Datum: shoulder, forward positive; slides travel along X.
- Carries two like insert slides, 180 degrees apart.
- Shank: 50 mm face; socket 28 across, 30 deep. An 8 × 40 dowel along X, 8 behind, drives it. A 60 degree cone-point screw along Y, 14 behind, ends 4 mm across, 9.5 from the axis, and must pull the shoulder tight.
- Slides: each rib fills Y 0.03 to 5.97 and reaches back to 45. Undersides fall 12 degrees from a ridge at 51, out to Y 22.8.
- Each slide has M6 × 25 screws at X −9 and 3, Y 11, tips at 38.1. Its 4 mm pin, at Y 3, tip at 39, moves from X 7 to −2, pushed by an M4 × 16 screw.
- Needs end stops, and a scale for index lines at X 5.5 to −3.5.
- Enters 52 mm holes; 105 Nm; flood coolant.
- 1,500 a year.

The sliding faces and pilot must stay hard over a core that takes shocks: 20MnCr5, turned from bar, milled, case-hardened and ground, its threads kept soft.

The pilot is 27.985 mm, 0.015 under its socket, and 28 long, so the shoulder seats first. The cone seat sits 13.8 behind the shoulder, 0.2 nearer than the screw, which makes the screw draw the body in.

One 12 mm groove guides both ribs, with its floor 0.5 below them. The 12 degree seats pull each rib against its wall when clamped. Each pin gets a blind slot 13.5 long, whose ends stop the slide after 9.5 mm. The M4 thread runs 13.7 mm from a side flat to that slot.

Clamp threads start in a counterbore below the seat, so the seat can be ground clear of them, and still give 9 mm of engagement. Ticks 1 mm apart on a flat read 2 mm of diameter each.

The part in CadQuery (millimetres):

```python
"""Body."""

from math import radians, tan
import cadquery as cq

BODY_D = 50
BREAK, ROOT_R = 0.5, 0.5
SOCKET_D = 28
PILOT_L = 28
LEAD = 1
RELIEF_W, RELIEF_DEPTH, RELIEF_RAMP, RELIEF_R = 2.5, 0.4, 0.7, 0.8  # grinding reliefs
PILOT_PLAY = 0.015
PILOT_D = SOCKET_D - PILOT_PLAY
CROSS_D = 8
CROSS_AT = 8
CROSS_MOUTH = 9.5
DOWEL_OVER = 0.01  # an m6 dowel is so much larger than its hole
LOCK_AT = 14
LOCK_SUNK = 2.5
LOCK_L, LOCK_TIP_D, LOCK_CONE = 13, 4, 60
SEAT_OFFSET, SEAT_DEPTH = 0.2, 8  # the seat lies nearer the shoulder, so the screw draws the head in
LOCK_TIP = BODY_D / 2 - LOCK_SUNK - LOCK_L
SEAT_R = LOCK_TIP_D / 2 + SEAT_OFFSET + (SOCKET_D / 2 - LOCK_TIP) * tan(radians(LOCK_CONE / 2))
RIDGE, ROOF = 51, 12  # the two seats fall away from the axis like a roof
GROOVE_W, GROOVE_FLOOR = 12, 44.5
RIDGE_BREAK_W, RIDGE_BREAK_DEPTH = 1, 1.3  # the groove's edges clear the ribs' unground roots
SCALE_FLAT, SCALE_FLAT_END = 22.8, 27
SIDE_FLAT, SIDE_FLAT_END, SIDE_FLAT_R = 23, 32, 3
CLAMP_D, CLAMP_PITCH, CLAMP_XS, CLAMP_Y = 6, 1, (-9, 3), 11
CLAMP_TAP_Z = 35.5
CLAMP_DRILL_Z = 32.5
CLAMP_MOUTH, CLAMP_MOUTH_Z = 6.3, 47.5  # the threads start below the seat
ADJUST_D = 4
ADJUST_Z = 41.3
PIN_D = 4
PIN_X = 7
PIN_Y = 3
PIN_SLOT_W, PIN_SLOT_FLOOR = 4.5, 38  # its ends stop the slide
BORE_MIN = 52
BORE_MAX = 70
OVERRUN = 0.25
TRAVEL = (BORE_MAX - BORE_MIN) / 2
PIN_SLOT_X, PIN_SLOT_L = PIN_X - TRAVEL / 2, TRAVEL + 2 * OVERRUN + PIN_D + DOWEL_OVER
INDEX_X = 5.5
TICK_L = 3
TICK_LONG = 4.5
TICK_DEPTH = 0.15
TICKS = [(INDEX_X - (bore - BORE_MIN) / 2, TICK_L if bore % 10 else TICK_LONG) for bore in range(46, 80, 2)]  # 2 of diameter each


def roof_z(y):
    """Height of the seats against the ridge, at y from the axis."""
    return -abs(y) * tan(radians(ROOF))


def milled_slot(length, width):
    """The room of a slot along X, with round ends, its floor on z = 0 and rounded roots."""
    return cq.Workplane("XY").slot2D(length, width).extrude(BODY_D / 2).faces("<Z").edges().fillet(ROOT_R)


def engrave(lines, z, way):
    """V lines (x, length) in the scale's flat, running from z along Z."""
    marks = cq.Workplane("XY", origin=(0, 0, z))
    for x, length in lines:
        marks = marks.moveTo(x, SCALE_FLAT).polygon(4, 2 * TICK_DEPTH).extrude(way * length)
    return marks


def body_blank():
    """The turned body, from the pilot's end to the ridge."""
    pilot, r = PILOT_D / 2, BODY_D / 2
    return (
        cq.Workplane("XZ")
        .moveTo(0, -PILOT_L)
        .lineTo(pilot - LEAD, -PILOT_L)
        .lineTo(pilot, LEAD - PILOT_L)
        .lineTo(pilot, -RELIEF_W)
        .lineTo(pilot - RELIEF_DEPTH, RELIEF_RAMP - RELIEF_W)
        .lineTo(pilot - RELIEF_DEPTH, -RELIEF_R)
        .tangentArcPoint((RELIEF_R, RELIEF_R))
        .lineTo(r - BREAK, 0)
        .lineTo(r, BREAK)
        .lineTo(r, RIDGE)
        .lineTo(0, RIDGE)
        .close()
        .revolve(360, (0, 0), (0, 1))
    )


def body_cuts():
    """What is milled and drilled for one slide, and the side flat that holds its adjusting screw."""
    r, wall, seat_edge = BODY_D / 2, GROOVE_W / 2, RIDGE + roof_z(SCALE_FLAT)
    cuts = (  # groove, seat, and the scale's flat with its 45 degree run-out
        cq.Workplane("YZ")
        .moveTo(0, GROOVE_FLOOR)
        .lineTo(wall - ROOT_R, GROOVE_FLOOR)
        .tangentArcPoint((ROOT_R, ROOT_R))
        .lineTo(wall, RIDGE + roof_z(wall) - RIDGE_BREAK_DEPTH)
        .lineTo(wall + RIDGE_BREAK_W, RIDGE + roof_z(wall + RIDGE_BREAK_W))
        .lineTo(SCALE_FLAT, seat_edge)
        .lineTo(SCALE_FLAT, SCALE_FLAT_END)
        .lineTo(r + 1, SCALE_FLAT_END - (r + 1 - SCALE_FLAT))
        .lineTo(r + 1, RIDGE + 1)
        .lineTo(0, RIDGE + 1)
        .close()
        .extrude(BODY_D, both=True)
    )
    side_flat = (
        cq.Workplane("XY")
        .box(r, 2 * r, r, centered=(False, True, False))
        .edges("|Y")
        .fillet(SIDE_FLAT_R)
        .translate((SIDE_FLAT, 0, SIDE_FLAT_END))
    )
    pin_slot = milled_slot(PIN_SLOT_L, PIN_SLOT_W).translate((PIN_SLOT_X, PIN_Y, PIN_SLOT_FLOOR))
    adjust = cq.Workplane("YZ", origin=(PIN_SLOT_X, PIN_Y, ADJUST_Z)).circle(ADJUST_D / 2).extrude(r)
    cuts = cuts.union(side_flat).union(pin_slot).union(adjust)
    for diameter, z in (
        (CLAMP_MOUTH, CLAMP_MOUTH_Z),
        (CLAMP_D, CLAMP_TAP_Z),
        (CLAMP_D - CLAMP_PITCH, CLAMP_DRILL_Z),
    ):
        cuts = cuts.union(
            cq.Workplane("XY", origin=(0, 0, z))
            .pushPoints([(x, CLAMP_Y) for x in CLAMP_XS])
            .circle(diameter / 2)
            .extrude(RIDGE - z)
        )
    return cuts.union(engrave([(x, length + 1) for x, length in TICKS], seat_edge + 1, -1))


cuts = body_cuts()
body = body_blank().cut(cuts).cut(cuts.rotate((0, 0, 0), (0, 0, 1), 180))
body = (  # cone seat
    body.copyWorkplane(cq.Workplane("ZX", origin=(0, SOCKET_D / 2, SEAT_OFFSET - LOCK_AT)))
    .cskHole(LOCK_TIP_D, 2 * SEAT_R, LOCK_CONE, SEAT_DEPTH)
)
for plane, x in (("YZ", SOCKET_D / 2), ("ZY", -SOCKET_D / 2)):
    body = (
        body.copyWorkplane(cq.Workplane(plane, origin=(x, 0, -CROSS_AT)))
        .cskHole(CROSS_D, CROSS_MOUTH, 90, SOCKET_D / 2)
    )

result = body
```
